- Job: closes the service opening in the rear deck of a robot's cast base. Under it lie a backup battery, an earth bar and the motors' 300 V wires.
- Datum: centre of the opening, on the machined rim.
- Opening 124 × 238 mm. The flat rim round it measures 154 × 268 mm outside, with 10 mm corners.
- Six M5 threads in the rim, at 69 mm either side of the centre and at −120, 0 and +120 mm along the length.
- The battery's top is 13 mm below the rim.
- Someone may step on it: 1,000 N in the middle.
- Indoors, dust and oil. Opened with a hand tool for battery changes.
- 800 a year.

A flat lid is enough, because the rim is already machined level. I cut it by laser from 3 mm mild steel: there is nothing to bend and no tool to pay for.

The outline follows the rim, 154 × 268 mm with 10 mm corners, so no edge stands out to catch a boot. It overlaps the opening by 15 mm all round, which leaves room for the screws. Six 5.5 mm holes take M5 button heads, which stay low on a deck that people step on.

The lid rests on a 2 mm spacer at each screw, which its gasket needs. Under 1,000 N in the middle, I count only on a strip 120 mm wide between the two middle screws. It sags by about 1,000 × 138³ / (4 × 210,000 × 120 × 3³) = 1.0 mm, and the battery is 15 mm away. The stress is about 1.5 × 1,000 × 138 / (120 × 3²) = 190 N/mm², and the steel yields at 235.

Tumbling breaks the cut edges, and powder coating keeps rust off.

Coated all over, the lid would be insulated from the earthed base, and a damaged motor wire could make it live. So the coating is masked off in a 12 mm ring round one middle hole, on top, and that screw gets a toothed washer under its head. It goes into a clean, dry thread, and so earths the lid to the base. A smear of grease keeps the bare ring from rusting.

Without a gasket, oil and dust would creep in over the bare rim, between screws 120 to 138 mm apart. Solid rubber would be pinched at the screws and lie loose between them. I chose soft closed-cell nitrile foam, 3 mm thick and 15 mm wide, glued under the lid. Its six holes hold steel spacers, 8 mm across and 2 mm high, which stop the squeeze at 1 mm and let the screws be drawn tight. The foam may push back with 0.05 N/mm² at most. That lifts the lid between the screws by 5 × 0.05 × 138⁴ / (32 × 210,000 × 3³) = 0.5 mm, so half the squeeze is left there. Screws 12 mm long still reach over 6 mm into the rim.

The part in CadQuery (millimetres):

```python
"""Hatch. The origin is the middle of the robot's base, at floor level; the brief's datum lies at (-317, 0, 187), and the length runs along y."""

import cadquery as cq


def grid(xs, ys):
    return [(x, y) for x in xs for y in ys]


CLEARANCE = {5: 5.5}
HATCH, HATCH_SEAT = (-394, -240, -134, 134), 187
HATCH_GAP = 2  # spacers at the screws hold the lid so far over the rim, and squeeze its 3 mm foam gasket to this
HATCH_SCREWS = grid((-386, -248), (-120, 0, 120))

x0, x1, y0, y1 = HATCH
radius = 10
thickness = 3
bottom = HATCH_SEAT + HATCH_GAP

cover = (
    cq.Workplane("XY", origin=(0, 0, bottom))
    .center((x0 + x1) / 2, (y0 + y1) / 2)
    .rect(x1 - x0, y1 - y0)
    .extrude(thickness)
    .edges("|Z")
    .fillet(radius)
)

# round one middle hole, a 12 mm ring on top stays uncoated, for the earthing screw
cover = (
    cover.faces(">Z")
    .workplane(origin=(0, 0, bottom + thickness))
    .pushPoints(HATCH_SCREWS)
    .hole(CLEARANCE[5])
)

result = cover
```
